On the power deck of a drone, two copper bars, 127 x 16 x 3 mm, lie side by side with 12 mm between them and up to 59 V across them, and need a barrier that keeps cable lugs and dropped tools from bridging the poles. Each bar is held by a single M8 nut, 14 mm from the gap's centreline and 73 mm from the bar's left end, which is tightened with a 13 mm socket about 19 mm across, and the barrier must keep the bars from turning meanwhile. The nuts' studs end 14 mm above the deck, and the M5 studs for the cable lugs 12 mm. The bay is closed but may become damp, and 300 are needed a year.

A solid wall that nearly fills the gap can do both jobs. It is 11 mm wide, 0.5 mm clear of each bar, so a bar that starts to turn soon leans on it. It is 143 mm long and passes the bars' ends by 8 mm, and it stands 20 mm high, 17 mm above the copper. A wall of 10 mm would hold the bars as well, but is too low to keep tools off: the M8 studs would end 4 mm above it, so a spanner dropped across them would short the battery. At 20 mm (COMB_H) the wall stands 6 mm above the studs, and holds a spanner that falls across it off one pole or the other.

The socket is the difficulty: it reaches to 4.5 mm from the centreline, and the wall's side is at 5.5 mm. Beside the nuts I therefore narrow the wall to 5 mm, which leaves the socket 2 mm. There the path over the surface from pole to pole, with 3.5 mm of deck on each side, is 3.5 + 20 + 5 + 20 + 3.5 = 52 mm. Where the wall is wide, it is 17 + 11 + 17 = 45 mm from the copper's top edges. It is shortest over the deck round the wall's ends, 8 + 11 + 8 = 27 mm, ample for 59 V in damp air.

Phenolic laminate insulates, and doesn't soften beside warm copper. The outline is the same all the way up, so the piece is routed from sheet, 20 mm thick, and glued to the deck.

The part in CadQuery (millimetres):

```python
"""Busbar comb."""

import cadquery as cq

BUSBAR_Y = (228, 256)
BUSBAR_X = (-73, 54)
BUSBAR_W = 16
COMB_H = 20  # 6 above the M8 studs, to keep dropped tools off

(left, right), half = BUSBAR_X, (BUSBAR_Y[1] - BUSBAR_Y[0] - BUSBAR_W - 1) / 2
edge = [(left - 8, half), (-14, half), (-8, 2.5), (8, 2.5), (14, half), (right + 8, half)]

result = (
    cq.Workplane("XY")
    .polyline([*edge, *[(x, -y) for x, y in edge[::-1]]])
    .close()
    .extrude(COMB_H)
    .edges("|Z")
    .edges("<X or >X")
    .fillet(2)
)
```
